This plate closes the base of a desktop 3D printer and ties its four walls and belt drive together; 100 are needed a year. Measure x from the centreline and y from the front wall's inner face: the inner faces of the 6 mm side walls stand at x = ±138.5 and that of the rear wall at y = 328, and each wall has M4 holes flanked by two 9 x 6 mm slots, 12.5 mm either side, at y = 44, 151 and 258 on the sides and x = ±46.5 on the ends. From above it receives two idler plates (tongues 12 x 6 at x = ±7.5, y = 14) and a motor plate (20 x 6 at x = -7.5, y = 299), which a belt with a drive force of up to 70 N pulls together, and a limit switch with M2 screws 6.5 mm apart in x about (13.4, 271.8), while 8 mm cable bundles are tied at (±105, 225) and (-118, 207).

The belt pulls parallel to this plate, the way in which even thin board is stiff, so 6 mm MDF routed in one set-up is enough. The body is 277 x 328 mm and fills the space between the walls, which squares the base.

Each wall joint has two 9 mm tenons and a T-slot between them. The tenons take shear, and the slot holds an M4 nut that the wall's screw pulls on. The slots for the idler and motor plates have 0.15 mm of play and relieved corners, so that square tongues seat fully after a 2 mm cutter.

A 146 x 200 mm opening with 18 mm corner cuts removes about 170 cm³ of board. It leaves rims at least 64 mm wide, and these carry all the joints. A 10 mm hole just behind the switch takes its leads below. Pairs of 3.4 mm holes, 10 mm apart, hold the cable ties. Three 4.5 mm holes are left free.

CAD program (CadQuery, mm):

```python
"""Floor, seen from above. Here y = 0 lies 201 mm behind the front wall's inner face."""

import cadquery as cq

SIDES = (-1, 1)
UP = 0
DOWN = 180
T = 6
PLAY = 0.15
RELIEF_R, RELIEF_IN = 1.1, 0.7  # corner reliefs for the 2 mm router bit
TENON, TENON_AT, LONG_TENON = 9, 12.5, 20
TEE_WIDTH, TEE_DEPTH, TEE_NUT_AT = 4.2, 15, 5.5
M2_HOLE = 2.4
M3_HOLE = 3.4
M4_HOLE = 4.5
NUTS = {2: (4, 1.6), 3: (5.5, 2.4), 4: (7, 3.2), 5: (8, 4.7), 8: (13, 6.8)}  # ISO 4032: across flats, height
SWITCH_HOLES = 6.5
SWITCH_REACH = 6.8
SWITCH_TIP = 5.4
TIE_T = 1
BUNDLE_D = 8  # every tie round leads is drawn for this bundle
LEAD_TIE_AT = BUNDLE_D / 2 + TIE_T
SIDE_X = 141.5
SIDE_IN = SIDE_X - T / 2
FRONT_Y, REAR_Y = -201, 127  # inner faces of the end walls
FLOOR_SIDE_SCREWS, FLOOR_END_SCREW = (-157, -50, 57), 46.5
OPENING, OPENING_CORNER = (146, 200), 18
FLOOR_HOLES = ((-118, -183), (124, -185), (119, 106))
FLOOR_CABLE_HOLE, FLOOR_CABLE_HOLE_D, FLOOR_TIE_X, FLOOR_BED_TIE = (13.4, 84), 10, 105, (-118, 6)
CABLE_NOTCH_Y = 24
BED_Y = -28
ANCHOR_X = 8
ANCHOR_TOE_Y = 9
CHEEK_X = 7.5
CHEEK_TENON = 12
Y_MOTOR_Y = 98
Y_IDLER_Y = -187
Y_RANGE = (-126, 83)
Y_HOME = BED_Y + Y_RANGE[1] + ANCHOR_TOE_Y
Y_SWITCH = (ANCHOR_X + SWITCH_TIP, Y_HOME + SWITCH_REACH)


def at(tool, x, y, angle=0):
    return tool.rotate((0, 0, 0), (0, 0, 1), angle).translate((x, y, 0))


def holes(plate, d, *places):
    return plate.pushPoints(places).circle(d / 2).cutThruAll()


def mortise(plate, length, *places, width=T):
    """A slot along y that takes a tenon, with relieved corners."""
    dx, dy = (width + PLAY) / 2, (length + PLAY) / 2
    corners = [
        (x + i * (dx - RELIEF_IN), y + j * (dy - RELIEF_IN))
        for x, y in places for i in SIDES for j in SIDES
    ]
    plate = plate.pushPoints(places).rect(2 * dx, 2 * dy).cutThruAll()
    return holes(plate, 2 * RELIEF_R, *corners)


def tenons():
    """The two tenons of an edge joint; they reach as far into the plate as out of it."""
    return cq.Workplane().pushPoints([(s * TENON_AT, 0) for s in SIDES]).rect(TENON, 2 * T).extrude(T)


def tee_slot():
    """The way of an M4 screw into an edge, the pocket of its nut, and the reliefs of the tenon roots."""
    flats, height = (v + 0.2 for v in NUTS[4])
    roots = [(i * TENON_AT + j * (TENON / 2 + RELIEF_IN), RELIEF_IN) for i in SIDES for j in SIDES]
    return (
        cq.Workplane()
        .rect(TEE_WIDTH, 2 * TEE_DEPTH)
        .extrude(T)
        .moveTo(0, -TEE_NUT_AT - (height + RELIEF_R) / 2)
        .rect(flats, height + RELIEF_R)
        .extrude(T)
        .moveTo(0, -TEE_NUT_AT - RELIEF_R)
        .slot2D(flats + 2 * RELIEF_R, 2 * RELIEF_R)
        .extrude(T)
        .pushPoints(roots)
        .circle(RELIEF_R)
        .extrude(T)
    )


middle = (FRONT_Y + REAR_Y) / 2
floor = cq.Workplane().moveTo(0, middle).rect(2 * SIDE_IN, REAR_Y - FRONT_Y).extrude(T)

# The usual joint on the plate that butts: a T-slot between two tenons.
joints = [(s * SIDE_IN, y, -90 * s) for s in SIDES for y in FLOOR_SIDE_SCREWS]
joints += [(s * FLOOR_END_SCREW, y, way) for s in SIDES for y, way in ((FRONT_Y, DOWN), (REAR_Y, UP))]
for joint in joints:
    floor = floor.union(at(tenons(), *joint)).cut(at(tee_slot(), *joint))

floor = mortise(floor, CHEEK_TENON, *[(s * CHEEK_X, Y_IDLER_Y) for s in SIDES])
floor = mortise(floor, LONG_TENON, (-CHEEK_X, Y_MOTOR_Y))
floor = holes(floor, M4_HOLE, *FLOOR_HOLES)
floor = holes(floor, FLOOR_CABLE_HOLE_D, FLOOR_CABLE_HOLE)

ties = [(i * FLOOR_TIE_X, CABLE_NOTCH_Y + j * LEAD_TIE_AT) for i in SIDES for j in SIDES]
ties += [(FLOOR_BED_TIE[0] + s * LEAD_TIE_AT, FLOOR_BED_TIE[1]) for s in SIDES]
floor = holes(floor, M3_HOLE, *ties)
floor = holes(floor, M2_HOLE, *[(Y_SWITCH[0] + s * SWITCH_HOLES / 2, Y_SWITCH[1]) for s in SIDES])

opening = (
    cq.Workplane()
    .moveTo(0, middle)
    .rect(*OPENING)
    .extrude(T)
    .edges("|Z")
    .chamfer(OPENING_CORNER)
)

result = floor.cut(opening)
```
